This junction box joins four oil-filled hoses of a subsea arm to the vehicle's electronics and its oil supply. Take the centre of its base as datum. The base lies on a plate with four M5 threads at 58 x 94 mm. A 44 x 108 mm lid closes the top, 37 mm up, with four M5 screws at 33 x 97 mm and four hose fittings in a row at 22 mm pitch. Four M14 x 1 sockets with 10 mm stems and 19 mm hexagons enter the long sides, 20 mm either side of the middle and 19 mm up. An oil coupling, M10 x 1 with a 6.5 mm stem, enters one short side at that height. Inside is oil at 0.4 bar over the sea, outside is sea water. The box must come off its plate with the lid still shut. 30 are needed a year.

Sea water outside and many threaded ports suggest one solid piece without joints, so I mill it from 6061-T6 and anodise it. The room is 24 x 84 mm and 30 mm deep, with 6 mm corners that a 12 mm cutter can reach. That leaves 10 mm side walls, which take the whole stem of each socket, and a 12 mm wall for the oil coupling.

An O-ring groove, 2.15 mm wide and 1.15 mm deep, runs round the room's mouth. The lid's screws stand outside it in the solid corners, so their threads need no seal. The pressure lifts the lid with only about 100 N.

A 6 mm flange, 70 mm wide, carries the holding screws outside the walls, so they can be undone with the lid shut. The sockets' hexagons clear the flange by 2 mm.

The model, in build123d:

```python
"""Manifold. The vehicle's compensator feeds all four hoses through it, and their leads end on the sockets in its walls"""

from math import radians, tan
from build123d import *

PITCH = {2.5: 0.45, 3: 0.5, 4: 0.7, 5: 0.8, 6: 1, 8: 1.25, 10: 1.5}
CLEAR = {3: 3.4, 4: 4.5, 5: 5.5, 6: 6.6, 8: 9, 10: 11}
PORT = 10
GROOVE_WIDTH = 2.15
GROOVE_DEPTH = 1.15
MANIFOLD = (44, 108, 37)
MANIFOLD_ROOM, MANIFOLD_FLOOR, MANIFOLD_SEAL, LID_BOLTS, LID_THREAD = (24, 84, 6), 7, (29, 89, 8.5), (33, 97), 12
MANIFOLD_FLANGE, MANIFOLD_BOLTS = (70, 6), (58, 94)  # the shut box is screwed to the stand or to the vehicle by its flange
SOCKET = 14
SOCKET_PITCH = 40
SOCKET_Z = 19


def chain(corners, plane):
    """A face through corners that are one point, two (a chamfer) or three (an arc)."""
    with BuildSketch(plane) as sketch:
        with BuildLine():
            for corner, following in zip(corners, corners[1:] + corners[:1]):
                if len(corner) > 1:
                    (Line if len(corner) == 2 else ThreePointArc)(*corner)
                if (following[0] - corner[-1]).length > 1e-6:
                    Line(corner[-1], following[0])
        make_face()
    return sketch.sketch


def triples(points):
    return zip(points[-1:] + points[:-1], points, points[1:] + points[:1])


def section(*points):
    """Half section of a turned piece from (diameter, z); a third number chamfers that corner."""
    corners = []
    for a, p, b in triples([(Vector(p[0] / 2, p[1]), p[2] if len(p) > 2 else 0) for p in points]):
        corners.append([p[0] + (q[0] - p[0]).normalized() * p[1] for q in (a, b)] if p[1] else [p[0]])
    return chain(corners, Plane.XZ)


def rounded_box(width, height, radius, z=0, grow=0):
    with BuildSketch(Plane.XY.offset(z)) as sketch:
        RectangleRounded(width + 2 * grow, height + 2 * grow, radius + grow)
    return sketch.sketch


def facing(origin, normal):
    """A place on a face, its z out of the metal."""
    return Location(Plane(origin=origin, z_dir=normal))


def on_top(points, z, way=1):
    return [facing((x, y, z), (0, 0, way)) for x, y in points]


class Revolved(BasePartObject):
    """A feature turned about its z from (diameter, z) points."""

    def __init__(self, *points, mode=Mode.SUBTRACT):
        super().__init__(Solid.revolve(section(*points).face(), 360, Axis.Z), mode=mode)


def drill_point(diameter):
    return diameter / 2 / tan(radians(59))


def Bore(diameter, depth):
    Revolved((0, 0), (diameter, 0), (diameter, -depth), (0, -depth))


def Tapped(size, depth, pitch=None):
    """A blind thread, drilled two pitches deeper."""
    pitch = pitch or PITCH[size]
    core, drilled = tap_drill(size, pitch), depth + 2 * pitch
    Revolved((0, 0), (size, 0), (size, -depth), (core, -depth), (core, -drilled), (0, -drilled - drill_point(core)))


def tap_drill(size, pitch):
    return round(size - pitch + 0.001, 1 if size > 3 else 2)


def both(size):
    return (-size / 2, size / 2)


LID_SCREWS, MANIFOLD_SCREWS = ([(x, y) for x in both(across) for y in both(along)] for across, along in (LID_BOLTS, MANIFOLD_BOLTS))
SOCKETS = [facing((way * MANIFOLD[0] / 2, y, SOCKET_Z), (way, 0, 0)) for y in both(SOCKET_PITCH) for way in (-1, 1)]
OIL_INLET = facing((0, MANIFOLD[1] / 2, SOCKET_Z), (0, 1, 0))


def face_groove(path, z, way):
    """The O-ring groove in an end face that looks toward way."""
    with BuildPart() as part:
        extrude(rounded_box(*path, z, GROOVE_WIDTH / 2), -way * GROOVE_DEPTH)
        extrude(rounded_box(*path, z, -GROOVE_WIDTH / 2), -way * GROOVE_DEPTH, mode=Mode.SUBTRACT)
    return part.part


width, length, height = MANIFOLD
with BuildPart() as part:
    extrude(rounded_box(width, length, 3), height)
    extrude(rounded_box(MANIFOLD_FLANGE[0], length, 3), MANIFOLD_FLANGE[1])
    extrude(rounded_box(*MANIFOLD_ROOM, MANIFOLD_FLOOR), height, mode=Mode.SUBTRACT)
    add(face_groove(MANIFOLD_SEAL, height, 1), mode=Mode.SUBTRACT)
    with Locations(*on_top(LID_SCREWS, height)):
        Tapped(5, LID_THREAD)
    with Locations(*MANIFOLD_SCREWS):
        Hole(CLEAR[5] / 2)
    with Locations(*SOCKETS):
        Bore(SOCKET, width / 2)
    with Locations(OIL_INLET):
        Bore(PORT, length / 2)

result = part.part
```
